- Closes a boat's diesel tank and carries its fittings.
- Datum: the middle of the tank's aft edge, x to starboard, y forward.
- Tank walls: 3 mm 5052 aluminium, 440 x 1,140 mm outside, top edges level.
- Filler neck: tube 38 mm outside, 32 mm inside, at (-175, 675) mm.
- Vent neck: tube 16 mm outside, 10 mm inside, at (150, 1,090) mm.
- Level sender: stands on a welded ring of 110 mm with a 50 mm bore, at (0, 470) mm, and hangs into the tank.
- Pressure: an overfilled tank can stand full to its vent, 283 mm above this part, so 2.3 kPa from below.
- Must be fuel-tight for the boat's life; it can't be taken out.
- 40 tanks a year.

A flat sheet of 3 mm 5052-H32 matches the walls, so the seams melt evenly. It is laser cut to the tank's full 440 x 1,140 mm and lies on the walls' edges, where the seam can be welded all round from outside.

The three holes are the bores of what stands on them: 32, 10 and 50 mm. Necks and sender ring rest on the sheet and are welded round their feet. The ring is welded to the sheet round its bore as well: its four screw holes go right through it, and fuel would otherwise creep under it to their threads.

With the tank full to its vent, the sheet spans 434 mm between the side walls: 0.0023 x 434²/(2 x 3²) = 24 MPa. Weld-softened 5052 yields at about 90, so the sheet needs no folds or ribs.

CAD program (CadQuery, mm):

```python
"""Tank top."""

import cadquery as cq

PIPE_WALL = 3
FILLER_AT = (-175, 2545)  # over the tank
VENT_NECK_AT = (150, 2960)
TANK, TANK_T, TANK_Y = (440, 1140, 380), 3, 1870  # TANK_Y and the y of both necks run from the boat's transom
NECK_D = 38
VENT_D = 16
SENDER_Y = 470
SENDER_BORE = 50


result = (
    cq.Workplane("XY")
    .box(TANK[0], TANK[1], TANK_T, centered=(True, False, False))
    .cut(cq.Workplane("XY").center(0, SENDER_Y).circle(SENDER_BORE / 2).extrude(TANK_T))
)
for (x, y), d in ((FILLER_AT, NECK_D), (VENT_NECK_AT, VENT_D)):
    result = result.cut(
        cq.Workplane("XY").center(x, y - TANK_Y).circle(d / 2 - PIPE_WALL).extrude(TANK_T)
    )
```
